Two of a pipe crawler's four axles are driven by belt and carry no gear. Something has to fill the gap beside their pulleys so that the pulleys cannot slide.

- Gap: 3.8 mm along the shaft, between the pulley's inner face and a 0.7 mm circlip.
- Shaft: 5.98 mm diameter. The circlip's ring reaches about 4.2 mm from the axis.
- A 2 mm wide key projects from the shaft to 3.8 mm from the axis and runs into this gap.
- Load: only the belt's small side force. No torque passes through.
- It turns at 76 rpm in a dry, closed bay.
- Quantity: 600 a year.

With no torque to carry, a plain aluminium ring does the job. It is turned from 6061-T6, reamed to 6 mm, and cut to 3.8 mm so that it fills the gap between circlip and pulley.

The key reaches into that gap, so the bore is broached with a 2 mm keyway to 4 mm from the axis. That clears the key's top by 0.2 mm.

The outside is 10 mm. This leaves about 0.9 mm of wall at the keyway's corners and, after the 0.3 mm chamfer, a face 9.4 mm across that backs the whole ring of the circlip. Both outer edges are chamfered, so either end can face the pulley.

The part in FreeCAD (millimetres):

```python
"""Axle spacer."""

import FreeCAD as App
import Part
from FreeCAD import Vector

LEAD = 0.3  # lead-in chamfers and broken edges
GEAR_X = 7.5
PULLEY_X = 11.3
SEAT_SHAFT_D = 6
KEY_W = 2
KEYWAY_R = 4
SPACER_D = 10


def keyed_bore(length):
    """6 H7 with a DIN 6885 keyway toward +x, up from the origin."""
    bore = Part.makeCylinder(SEAT_SHAFT_D / 2, length)
    keyway = Part.makeBox(KEYWAY_R, KEY_W, length, Vector(0, -KEY_W / 2, 0))
    return bore.fuse(keyway)


spacer = Part.makeCylinder(SPACER_D / 2, PULLEY_X - GEAR_X)
rims = [e for e in spacer.Edges if isinstance(e.Curve, Part.Circle)]
spacer = spacer.makeChamfer(LEAD, rims)
spacer = spacer.cut(keyed_bore(PULLEY_X - GEAR_X)).removeSplitter()

result = spacer
Part.show(result)
```
